- Rear half of the cap over a toy robot's right shoulder. Cap and arm turn together.
- Datum: the shoulder axis where it leaves the torso. x runs out along the axis, y back, z up with the arm hanging. The halves meet at y = 0.
- Drive hub: a 10.4 mm square, its corners rounded to 1 mm, on the axis through the cap's inner wall, then a 16 mm disc from x = 2.3 to 4.1. It brings up to 0.12 N m, where its clutch slips. A lug on the hub meets a stop in the torso at each end of the arm's travel; there the clutch no longer limits a twist from outside.
- Upper arm: its neck, 16 mm in x by 18 mm in y, enters from below at x = 20 and ends at z = −7. A 5.75 mm hole crosses it at z = −12.
- Front half: 42 mm long, from z = −26 to 26.5. Two 5.2 mm bosses with 2.1 mm pilots reach back to y = 9.4, at (x, z) = (20, −12) and (22, 15).
- Pulled and twisted by children. 100,000 a year.

The cap must grip hub and arm at once, and both are ready-made shapes that can only be enclosed. So each half has half of a square opening for the hub and half of a rectangular one for the arm's neck. The square has 0.08 mm of play per side. It passes the torque on its flats: the clutch's 0.12 N m over 10.4 mm is about 12 N. Against a stop, a child's 20 N at the fist, 0.13 m below the axis, makes 2.6 N m. Each of the four flats then bears on one half, 4.2 by 2 mm up to the rounded corner, with a pressure that rises from nothing at the flat's middle to 2600 / (4 × 2 × 4.2² / 3) = 55 MPa; that is about 230 N on each. ABS yields at about 40, so as drawn the flats are crushed near their corners and the arm works loose. The wall round the square must become 4 mm thick in both halves, and the hub's square 2 mm longer, with its disc that much further out; this halves the peak to 28 MPa. The 230 N also tries to spread the halves, whose screws sit 20 mm further out, so the first mouldings must be twisted hard against both stops. The hub's disc lies behind the 2 mm wall and can't pull out.

The front half's lower boss runs through the hole in the arm's neck, so one screw both closes the cap and pins the arm. This half meets the bosses at y = 9.4 with two tubes, each with a 1.6 mm floor for the screw head. The wells open at the back, where they are least seen.

The shell is ABS, injection moulded, 2 mm thick and rounded to match the front. Its sides lean 2.5 degrees to leave the mould.

The model, in FreeCAD:

```python
"""Right shoulder back. It is drawn with x outward, as in the brief; the last line mirrors it, so in the result outward is -x."""

import math
import FreeCAD as App
import Part
from FreeCAD import Vector

WALL = 2.0  # all shells
LEAN = math.tan(math.radians(2.5))  # draft of the shells' sides
END_LEAN = math.tan(math.radians(1.5))  # draft of their ends
WELL, TUBE, WELL_FLOOR, SCREW_HOLE = 5.4, 8.2, 1.6, 2.8  # for 2.6 mm tapping screws
ARM_X = 20  # middle of the arm, along the shoulder axis
HUB_KEY = 10.4
CAP = [  # x, bottom, top, half depth, height of the top slope
    (0, -26, 24, 20, 16), (3, -26, 25, 21.5, 16), (12, -24.3, 26, 22, 16), (21, -22, 26.5, 22, 16.5),
    (24, -21, 24, 21.8, 15), (33, -17, 21, 20.5, 14), (39, -13.5, 16, 17, 11), (42, -9, 8, 11, 7)]
BLEND, STEP = 3, 2.5
START, END = CAP[0][0], CAP[-1][0]
CAP_SCREWS, CAP_MEET = [(ARM_X, -12), (22, 15)], -9.4  # the lower one passes through the upper arm's neck
ARM_NECK = (8, 9)


def unit(v):
    return Vector(v).normalize()


def faceted(front, back, *corners):
    """A half section from rim to rim: two drafted sides that rise to the first and last depth, and (u, depth) corners between them."""
    first, *inner, last = corners
    return [(front, 0), (front + LEAN * first, first), *zip(inner[::2], inner[1::2]), (back - LEAN * last, last), (back, 0)]


def section(low, high, d, slope):
    return faceted(low, high, d - 4, low + 4, d - 0.3, (low + high - slope) / 2, d + 0.4, high - slope, d - 0.6, high - 0.3 * slope, 0.74 * d, 0.36 * d)


def sculpt(rows):
    """Rows of (place, sizes of the section), joined by curves that never overshoot them."""
    steps = [math.hypot(b[0] - a[0], max(abs(q - p) for p, q in zip(a[1:], b[1:]))) for a, b in zip(rows, rows[1:])]
    rates = [[(q - p) / h for p, q in zip(a, b)] for a, b, h in zip(rows, rows[1:], steps)]
    slopes = [rates[0]]
    for a, b in zip(rates, rates[1:]):
        slopes.append([2 * p * q / (p + q) if p * q > 0 else 0 for p, q in zip(a, b)])
    slopes.append(rates[-1])
    run = [0]
    for h in steps:
        run.append(run[-1] + h)
    count, fine = min(max(round(sum(steps) / STEP), 8), 44), []
    for i in range(8 * count + 1):
        s = run[-1] * i / (8 * count)
        k = max(j for j in range(len(steps)) if run[j] <= s)
        t, h = (s - run[k]) / steps[k], steps[k]
        row = [(1 + 2 * t) * (1 - t) ** 2 * a + t * (1 - t) ** 2 * h * p + t * t * (3 - 2 * t) * b + t * t * (t - 1) * h * q
               for a, b, p, q in zip(rows[k], rows[k + 1], slopes[k], slopes[k + 1])]
        fine.append((row[0], section(*row[1:])))
    return fine


FINE = sculpt(CAP)


def corners(place):
    place = min(max(place, START), END)
    (a, low), (b, high) = next((p, q) for p, q in zip(FINE, FINE[1:]) if q[0] >= place - 1e-9)
    t = (place - a) / (b - a)
    return [Vector(p[0] + (q[0] - p[0]) * t, p[1] + (q[1] - p[1]) * t, 0) for p, q in zip(low, high)]


def inset(place, wall):
    """The section's corners, one wall further in, measured square to the surface."""
    here = corners(place)
    if not wall:
        return here
    normals = [unit(Vector(b.y - a.y, a.x - b.x, 0)) for a, b in zip(here, here[1:])]
    near = [(wall * math.cos(t), corners(place + wall * math.sin(t))) for t in (k * math.pi / 14 for k in range(-6, 7))]
    out = []
    for k, p in enumerate(here):
        a, b = normals[max(k - 1, 0)], normals[min(k, len(normals) - 1)]
        along_a, along_b = [max(reach + (other[k] - p).dot(n) for reach, other in near) for n in (a, b)]
        mean, turn = a + b, a - b
        out.append(p + mean * ((along_a + along_b) / mean.dot(mean)) + turn * ((along_a - along_b) / (turn.dot(turn) + 0.15)))
    for order, way in ((range(len(out) // 2), 1), (range(len(out) - 1, len(out) // 2, -1), -1)):  # the draft holds inside too
        for k in order:
            least = out[k].x + way * max(0.8 * LEAN * (out[k + way].y - out[k].y), 0.02)
            if way * (out[k + way].x - least) < 0:
                out[k + way] = Vector(least, out[k + way].y, 0)
    return out


def toward(a, b):
    return a + unit(b - a) * min(BLEND, (b - a).Length / 3)


def sections(wall):
    """(place, control points) of each section of the loft; they run on past the parting."""
    first, last = START + wall, END - wall
    for place, _ in FINE[::8]:
        place = first + (place - START) * (last - first) / (END - START)
        p = inset(place, wall)
        past = 1.5 + 0.3 * wall
        ends = [Vector(q.x + way * LEAN * (past + q.y), -past, 0) for q, way in ((p[0], -1), (p[-1], 1))]
        p = [ends[0], *p[1:-1], ends[1]]
        poles = [p[0], toward(p[0], p[1])]
        for a, b, c in zip(p, p[1:], p[2:]):
            poles += [toward(b, a), b, toward(b, c)]
        poles += [toward(p[-1], p[-2]), p[-1]]
        yield place, poles


def form(wall=0.0):
    """The body of the cap, or the room one wall inside it."""
    wires, zone = [], (END - START) / 4
    for place, p in sections(wall):
        tilt = END_LEAN * (max(1 - (place - START - wall) / zone, 0) - max(1 - (END - wall - place) / zone, 0))
        points = [Vector(place + tilt * q.y, q.y, q.x) for q in p]
        knots = [float(k) for k in range(len(p) - 2)]
        mults = [4] + [1] * (len(knots) - 2) + [4]
        curve = Part.BSplineCurve()
        curve.buildFromPolesMultsKnots(points, mults, knots, False, 3)
        wires.append(Part.Wire([curve.toShape(), Part.LineSegment(points[-1], points[0]).toShape()]))
    return Part.makeLoft(wires, True, False, False, 8)


def opening(u0, u1, v0, v1, start, end=-2, draft=0.5):
    """A rectangular prism, true to size at start; it widens toward end by draft."""
    wires = []
    for depth, g in ((start, 0), (end, abs(end - start) * math.tan(math.radians(draft)))):
        wires.append(Part.makePolygon([
            Vector(u0 - g, depth, v0 - g), Vector(u1 + g, depth, v0 - g),
            Vector(u1 + g, depth, v1 + g), Vector(u0 - g, depth, v1 + g), Vector(u0 - g, depth, v0 - g)]))
    return Part.makeLoft(wires, True, True)


def rod(spot, diameter, start, end, draft=0.8):
    """A round feature that widens outward by draft."""
    r, long = diameter / 2, end - start
    base, pull = Vector(spot[0], start, spot[1]), Vector(0, 1, 0)
    if not draft:
        return Part.makeCylinder(r, long, base, pull)
    return Part.makeCone(r, r + long * math.tan(math.radians(draft)), long, base, pull)


# All that lies on the far side of the parting.
beyond = Part.makeBox(1000, 300, 1000, Vector(-500, -300, -500))
cap = form().cut(form(WALL)).cut(beyond)

key = HUB_KEY / 2 + 0.08
cap = cap.cut(opening(-2, WALL + 1, -key, key, key))
cap = cap.cut(opening(ARM_X - ARM_NECK[0] - 0.1, ARM_X + ARM_NECK[0] + 0.1, -32, -15, ARM_NECK[1] + 0.15))

# A shell screw goes down a well in one half into a boss of the other. In this cap the boss only butts on the well's end; the hub's square and the arm's neck locate the halves.
limit = form(WALL / 2)
for s in CAP_SCREWS:
    cap = cap.fuse(rod(s, TUBE, -CAP_MEET, 50).common(limit))
cap = cap.removeSplitter()
for s in CAP_SCREWS:
    cap = cap.cut(rod(s, WELL, WELL_FLOOR - CAP_MEET, 55))
    cap = cap.cut(rod(s, SCREW_HOLE, 5, 13, 0))

result = cap.mirror(Vector(0, 0, 0), Vector(1, 0, 0))
Part.show(result)
```
